- Holds the two rear bearings of a router spindle and lets them slide as the shaft warms.
- Datum: rear face of the aluminium body; plus is rearward.
- Body: bore 58 mm, open to -30 mm. The seat must not work loose.
- Rear cap: recess 63 mm across, 4.1 mm deep, centred by this part.
- Bearings: 32 mm outside, from -15 to 3 mm. They slide about 0.02 mm and carry 103 N sideways.
- Washer: 31.8 mm, from -17 to -15 mm. Six springs, 4 mm across and 10 mm long as fitted, push it rearward from a 27 mm circle with 72 N.
- Shaft: 19 mm, passing through.
- Three insulated leads, 3.9 mm over their sleeves, at radius 24.5 mm and 160°, 180° and 200°.
- On the rear face: three M3 cover screws at radius 21 mm from 0°, and an M4 earth screw at radius 23 mm, 55°.
- 2,000 a year.

Sliding bearing rings would wear an aluminium bore, so this is a separate seat of C45 steel. It is turned and drilled, and the bore and its shoulder are ground true to the outside.

The outside is 58.04 mm, a 0.04 mm press fit over nearly all of the 30 mm. A flange, 62.9 mm across and 4 mm thick, stops it on the body and centres the cap, which then traps it.

The bearing bore is ground to 32.016 mm. Pressing the seat in closes it a little, and the rings must still slide. Its floor is at -18 mm, which leaves the washer 1 mm to move.

Six pockets, 4.3 mm across and 9 mm deep, hold the springs upright and leave 3 mm of floor. The middle narrows to 20 mm, 0.5 mm clear of the shaft all round.

The leads pass through 4 mm holes outside the bearing bore, away from the shaft. The earth screw has a tapped hole of its own. The seat is zinc plated before the bore, its shoulder and the outside are ground, so these stay bare. Even 0.005 mm of zinc would narrow the bore by 0.01 mm, about all the play that the rings have once the seat is pressed in.

The model, in CadQuery:

```python
"""Rear seat."""

from math import cos, radians, sin
import cadquery as cq

FLANGE_L = 14
CORE_L = 185
CAP_AT = FLANGE_L + CORE_L
SEAT_FIT = 0.04
UNDERCUT, UNDERCUT_W = 0.4, 1.5  # at the shoulders of ground seats
REAR_OD = 32
REAR_AT = 184
FLOAT_FIT = 0.016
SEAT_D, SEAT_L, SEAT_FLANGE_D, SEAT_FLANGE_L, SEAT_HOLE_D = 58, 30, 63, 4, 20
WASHER_T, WASHER_FLOAT = 2, 1
SPRINGS = 6
SPRING_R = 13.5
SPRING_L = 10
POCKET_D = 4.3
LEAD_HOLE_D, LEAD_R, LEAD_ANGLES = 4, 24.5, (160, 180, 200)
EARTH_R = 23
EARTH_ANGLE = 55


def polar(r, angles):
    return [(r * cos(radians(a)), r * sin(radians(a))) for a in angles]


def circle_of(r, count, start=0):
    return polar(r, [start + i * 360 / count for i in range(count)])


COVER_TAP = (3, 0.5, 7.5)
EARTH_TAP = (4, 0.7, 9)
COVER_HOLES = circle_of(21, 3)
POCKETS = circle_of(SPRING_R, SPRINGS)
LEAD_HOLES = polar(LEAD_R, LEAD_ANGLES)
EARTH_HOLE = polar(EARTH_R, [EARTH_ANGLE])[0]

SEAT_FLOOR = REAR_AT - WASHER_T - WASHER_FLOAT - CAP_AT


def level(z):
    return cq.Workplane("XY", origin=(0, 0, z))


def tap_hole(d, pitch, depth):
    """Counterbore sizes of a blind tapped hole; its core goes three pitches further."""
    return d - pitch, d, depth, depth + 3 * pitch


flange = (
    level(0)
    .circle((SEAT_FLANGE_D - 0.1) / 2)
    .extrude(SEAT_FLANGE_L)
    .faces(">Z")
    .edges()
    .chamfer(0.6)
)

seat = (
    level(-SEAT_L)
    .circle((SEAT_D + SEAT_FIT) / 2)
    .extrude(SEAT_L)
    .faces("<Z")
    .edges()
    .chamfer(1)
    .union(flange)
    .cut(level(-SEAT_L).circle(SEAT_HOLE_D / 2).extrude(SEAT_L + SEAT_FLANGE_L))
    .cut(level(SEAT_FLOOR).circle((REAR_OD + FLOAT_FIT) / 2).extrude(SEAT_FLANGE_L - SEAT_FLOOR))
    .faces(">Z")
    .edges(cq.selectors.RadiusNthSelector(0))
    .chamfer(0.5)
    .cut(level(SEAT_FLOOR).circle((REAR_OD + UNDERCUT) / 2).extrude(UNDERCUT_W))
)

seat = (
    seat.copyWorkplane(level(SEAT_FLOOR))
    .pushPoints(POCKETS)
    .hole(POCKET_D, SPRING_L - WASHER_FLOAT)
)

seat = (
    seat.copyWorkplane(level(SEAT_FLANGE_L))
    .pushPoints(LEAD_HOLES)
    .hole(LEAD_HOLE_D)
    .pushPoints(COVER_HOLES)
    .cboreHole(*tap_hole(*COVER_TAP))
    .pushPoints([EARTH_HOLE])
    .cboreHole(*tap_hole(*EARTH_TAP))
)

result = seat
```
